We need the housing of a 7.2 V server backup pack, V-0, 50,000 a year.

Datum: middle of its open edge; x to the tail, y inward, z from back face to front, 24 mm away.

- Holder: nose flanges x −94.5 to −91.2; height 23 up to x −49.5; tail face x 93, ribs 1.6 out, tops y 26.7 and 19.35; cheeks 21 apart, 1.2 out, to y 8.4; front key 6 x 2.5 at x 0, from y 0.
- Cells: 18.4 diameter, axis y 15.6, x −43.7 to 87.5, then a 3 mm pad, squeezed to 2.1; 25 N shocks; they vent tailward.
- Cover: outer face y 1.4, feet y 2.7; barbs 5.6 wide, front x ±45.5, back x 0, ±45.5, ±75.
- Board: top y 5.7; 2.2 screw at x −86, z 18.5.
- Lead: 11.6 x 2.9, leaving at x −76.3, z 23.7.
- Label: 0.15 thick, front.

The holder's features and the volume call for an injection moulding, in V-0 PC-ABS with 1.5 mm walls and 0.6 degrees of draft inside. The roof steps down to 20.8 mm at the nose.

Four cradle ribs, bored to 19 mm, guide the cells 0.3 mm clear. A partition 12 mm wide takes the stick's push. It ends at y 7.5, 1.8 mm short of the board. At the tail the pad enters free, and three ramps squeeze it on the last of its way.

Windows of 6.4 x 1.8 mm take the barbs. The key's window would break through the edge, so an ear carries the edge 1.7 mm further out. The hood stands 3 mm proud and clears the lead by 0.45 mm. A 4.4 mm boss with a 1.8 mm pilot takes the screw.

Two 3 mm holes beside the ramps let gas out. The label lies in a recess 0.25 mm deep, below the face.

The part in CadQuery (millimetres):

```python
"""Case."""

import math

import cadquery as cq

NOSE_X, STEP_X, TAIL_X = -94.5, -45.3, 93
HEIGHT, NOSE_H = 26.7, 20.8
DEPTH, WALL, DRAFT, CORNER_R = 24, 1.5, 0.6, 0.4
MID = DEPTH / 2
ROOM_W = DEPTH - 2 * WALL
RIM_X, LEDGE_X, LEDGE_Y = 87.6, 88.6, 2.7  # the rim is cut back at both ends for the cover's feet
FIN_Y, FIN_OUT, FIN_TIP, FIN_ROOT = 18.9, 1.6, 0.9, 1.2
CHEEK_Y, CHEEK_OUT = 8.4, 1.2
VENT_D, VENT_Y, VENT_PITCH = 3, 14, 15
SNAP_X = 45.5
END_SNAP_X = 75
NEAR_SNAPS, FAR_SNAPS = (-SNAP_X, SNAP_X), (-SNAP_X, 0, SNAP_X)
WINDOW_W, WINDOW_Y, WINDOW_H = 6.4, 1.3, 1.8
NOTCH_W, NOTCH_H = 8.4, 0.25
EAR = [(-5.7, 0), (-3.6, -1.7), (3.6, -1.7), (5.7, 0)]
KEY_WINDOW = [(-3.8, -0.2), (3.8, -0.2), (3.1, 2.7), (-3.1, 2.7)]
HOOD_X0, HOOD_X1, HOOD_Y0, HOOD_Y1 = -87.6, -56.6, 1.8, 17.2
HOOD_H, HOOD_T, HOOD_RAMP, HOOD_SIDE, HOOD_R, HOOD_BLEND = 3, 1.4, 5, 1.5, 4, 5
RIB_XS, RIB_T, RIB_END_Y = (-27, 6, 36, 62), 1.1, 21
PARTITION_W, PARTITION_Y, LEAD_IN, LEAD_IN_L = 12, 7.5, 0.6, 2.5
RAMP_Y, RAMP_PITCH, WEB_T = 3.2, 3.5, 1.3
BOSS_X, BOSS_OFF, BOSS_D, PILOT_D = -86, 6.5, 4.4, 1.8
COVER_X = 91.2
RECESS, LABEL_GAP, LABEL_R = 0.25, 0.25, 1.2
LABEL_X0, LABEL_X1, LABEL_Y0, LABEL_Y1, LABEL_CUT = -39, 90.7, 2.1, 25.3, 4
BAY_FOOT, BAY_TOP, BAY_Y = 6.8, 4, 5.1
LABEL = [(LABEL_X0, LABEL_Y0),
         *[(x + dx, y) for x in (0, SNAP_X) for dx, y in ((-BAY_FOOT, LABEL_Y0), (-BAY_TOP, BAY_Y), (BAY_TOP, BAY_Y), (BAY_FOOT, LABEL_Y0))],
         (RIM_X - 2, LABEL_Y0), (RIM_X, BAY_Y), (LABEL_X1, BAY_Y), (LABEL_X1, LABEL_Y1),
         (LABEL_X0 + LABEL_CUT, LABEL_Y1), (LABEL_X0, LABEL_Y1 - LABEL_CUT)]
CELL_D = 18.4
CELL_L = 65
BAY_D = 19
AXIS_Y = 15.6
STRIP_T = 0.3
STRIP_PAST = 5
LINK_T = 2 * STRIP_T
MINUS_X = STEP_X + WALL + 0.1
CELL1_X = MINUS_X + STRIP_T
LINK_X = CELL1_X + CELL_L
CELL2_X = LINK_X + LINK_T
PLUS_X = CELL2_X + CELL_L
PAD_SQUEEZED = 2
CUSHION_T = 0.5
BARRIER_T = 0.2
BOARD_Y = AXIS_Y - CELL_D / 2 - CUSHION_T - BARRIER_T
RIM = cq.Plane(origin=(0, 0, MID), xDir=(1, 0, 0), normal=(0, 1, 0))


def prism(points, height, z=0):
    return cq.Workplane("XY", origin=(0, 0, z)).polyline(points).close().extrude(height)


def case_body():
    body = prism([(-RIM_X, 0), (RIM_X, 0), (LEDGE_X, LEDGE_Y), (TAIL_X + CHEEK_OUT, LEDGE_Y), (TAIL_X + CHEEK_OUT, CHEEK_Y), (TAIL_X, CHEEK_Y),
                  (TAIL_X, HEIGHT), (STEP_X + 0.1, HEIGHT), (STEP_X - 0.1, NOSE_H), (NOSE_X + 0.2, NOSE_H), (NOSE_X, LEDGE_Y), (-LEDGE_X, LEDGE_Y)], DEPTH)
    for top in (HEIGHT, FIN_Y + FIN_TIP / 2):
        body = body.union(prism([(TAIL_X, top), (TAIL_X, top - FIN_ROOT), (TAIL_X + FIN_OUT, top - FIN_TIP), (TAIL_X + FIN_OUT, top)], DEPTH))
    return body


def hood(inset):
    """The bulge under which the lead turns out; with an inset, the passage inside it."""
    x0, x1, y0, y1 = HOOD_X0 + inset, HOOD_X1 - inset, -1 if inset else HOOD_Y0, HOOD_Y1 - inset / 4
    sections = [
        cq.Wire.makePolygon([(x0 + side, y0, z), (x1, y0, z), (x1 - inset / 8, y1 - ramp, z), (x0 + side + inset / 8, y1 - ramp, z)], close=True)
        for z, side, ramp in ((DEPTH - inset, 0, 0), (DEPTH + HOOD_H - inset, HOOD_SIDE, HOOD_RAMP))
    ]
    bulge = cq.Workplane(obj=cq.Solid.makeLoft(sections, True))
    if inset:
        return bulge.union(cq.Workplane("XY").add(sections[0]).toPending().extrude(-inset))
    bulge = bulge.edges(">Z").edges(">Y").fillet(HOOD_BLEND)
    return bulge.edges(">X").edges("<Y").fillet(HOOD_R)


def case_room():
    """All that opens toward the rim: nose chamber, cell chamber, hood passage, and the pocket between the nose flanges."""
    room = (
        cq.Workplane(RIM)
        .moveTo((TAIL_X - COVER_X) / 2, 0)
        .rect(TAIL_X + COVER_X - 2 * WALL, ROOM_W)
        .extrude(HEIGHT - WALL, taper=DRAFT)
        .cut(prism([(NOSE_X, NOSE_H - WALL), (MINUS_X, NOSE_H - WALL), (MINUS_X + 0.1, HEIGHT), (NOSE_X, HEIGHT)], DEPTH))
        .edges("not <Y")
        .fillet(CORNER_R)
    )
    pocket = (
        cq.Sketch()
        .push([(-COVER_X - DEPTH / 8, 0)])
        .rect(DEPTH / 4, ROOM_W)
        .reset()
        .vertices()
        .fillet(CORNER_R)
    )
    return room.union(hood(HOOD_T)).union(cq.Workplane(RIM).placeSketch(pocket).extrude(NOSE_H - WALL, taper=DRAFT))


def case_ribs():
    """What stands inside the case."""
    roof, nose_roof, crest = HEIGHT - WALL, NOSE_H - WALL, PLUS_X + STRIP_T + PAD_SQUEEZED
    # Cradles, 0.3 clear of the cells, so that the cover always latches
    ribs = (
        cq.Workplane("XZ", origin=(0, roof, 0))
        .pushPoints([(x, MID) for x in RIB_XS])
        .rect(RIB_T, DEPTH - WALL)
        .extrude(roof - RIB_END_Y, taper=DRAFT)
        .cut(cq.Workplane("YZ").moveTo(AXIS_Y, MID).circle(BAY_D / 2).extrude(TAIL_X, both=True))
    )
    # The end pad enters the case free; three ramps squeeze it on the last of its way
    ramp_l = TAIL_X - WALL / 2 - crest
    ramps = (
        cq.Workplane("XZ", origin=(0, roof, 0))
        .pushPoints([(crest + ramp_l / 2, MID + dz) for dz in (-RAMP_PITCH, 0, RAMP_PITCH)])
        .rect(ramp_l, WEB_T)
        .extrude(roof - RAMP_Y, taper=DRAFT)
    )
    # The partition stops the cells, and ends above the minus tab's solder
    partition = (
        cq.Workplane("XZ", origin=(0, nose_roof + CORNER_R, 0))
        .moveTo(MINUS_X - (WALL - 0.1) / 2, MID)
        .rect(WALL - 0.1, PARTITION_W)
        .extrude(nose_roof + CORNER_R - PARTITION_Y, taper=DRAFT)
    )
    # the lead-ins of both
    ramps = ramps.cut(prism([(crest, RAMP_Y), (TAIL_X - WALL, RAMP_Y), (crest, AXIS_Y - STRIP_PAST)], DEPTH))
    partition = partition.cut(
        prism([(MINUS_X - LEAD_IN, PARTITION_Y), (MINUS_X, PARTITION_Y), (MINUS_X, PARTITION_Y + LEAD_IN_L)], DEPTH)
    )
    # The screw through cover and board leads a pull on the lead into this boss
    boss_h = nose_roof - BOARD_Y
    growth = boss_h * math.tan(math.radians(DRAFT))
    foot, up = cq.Vector(BOSS_X, BOARD_Y, MID + BOSS_OFF), cq.Vector(0, 1, 0)
    boss = (
        cq.Workplane("XZ", origin=(0, nose_roof, 0))
        .moveTo(BOSS_X - BOSS_D / 2, MID + BOSS_OFF)
        .rect(BOSS_D + 2 * growth, WEB_T + 2 * growth)
        .extrude(boss_h, taper=DRAFT)
        .union(cq.Workplane(obj=cq.Solid.makeCone(BOSS_D / 2, BOSS_D / 2 + growth, boss_h, foot, up)))
        .cut(cq.Workplane(obj=cq.Solid.makeCone(PILOT_D / 2, PILOT_D / 2 - growth, boss_h, foot, up)))
    )
    return ribs.union(ramps).union(partition).union(boss)


def label_outline():
    outline = cq.Wire.makePolygon(LABEL, close=True)
    return outline.fillet2D(LABEL_R, outline.Vertices())


case = case_body().union(hood(0)).cut(case_room()).union(case_ribs())

# Tail: two cheeks guide the holder's latch, and two holes vent the cells
tail = cq.Workplane("YZ", origin=(TAIL_X, 0, 0))
case = case.cut(tail.moveTo(0, MID).rect(2 * CHEEK_Y, ROOM_W).extrude(CHEEK_OUT))
vents = (
    cq.Workplane("YZ", origin=(TAIL_X, 0, 0))
    .pushPoints([(VENT_Y, MID - VENT_PITCH / 2), (VENT_Y, MID + VENT_PITCH / 2)])
    .circle(VENT_D / 2)
    .extrude(-2 * WALL)
)
case = case.cut(vents)
case = case.union(prism(EAR, -WALL, DEPTH))

for z, way, xs, more in ((DEPTH, -1, NEAR_SNAPS, ()), (0, 1, FAR_SNAPS, (-END_SNAP_X, END_SNAP_X))):
    windows = (
        cq.Workplane("XY", origin=(0, 0, z))
        .pushPoints([(x, WINDOW_Y + WINDOW_H / 2) for x in xs + more])
        .rect(WINDOW_W, WINDOW_H)
        .extrude(way * 2 * WALL)
    )
    notches = (
        cq.Workplane("XY", origin=(0, 0, z))
        .pushPoints([(x, 0) for x in xs])
        .rect(NOTCH_W, 2 * NOTCH_H)
        .extrude(way * 2 * WALL)
    )
    case = case.cut(windows).cut(notches)
case = case.cut(prism(KEY_WINDOW, -2 * WALL, DEPTH))

label_recess = (
    cq.Workplane("XY")
    .add(label_outline())
    .toPending()
    .offset2D(LABEL_GAP)
    .extrude(RECESS, both=True)
    .translate((0, 0, DEPTH))
)
case = case.cut(label_recess)

result = case
```
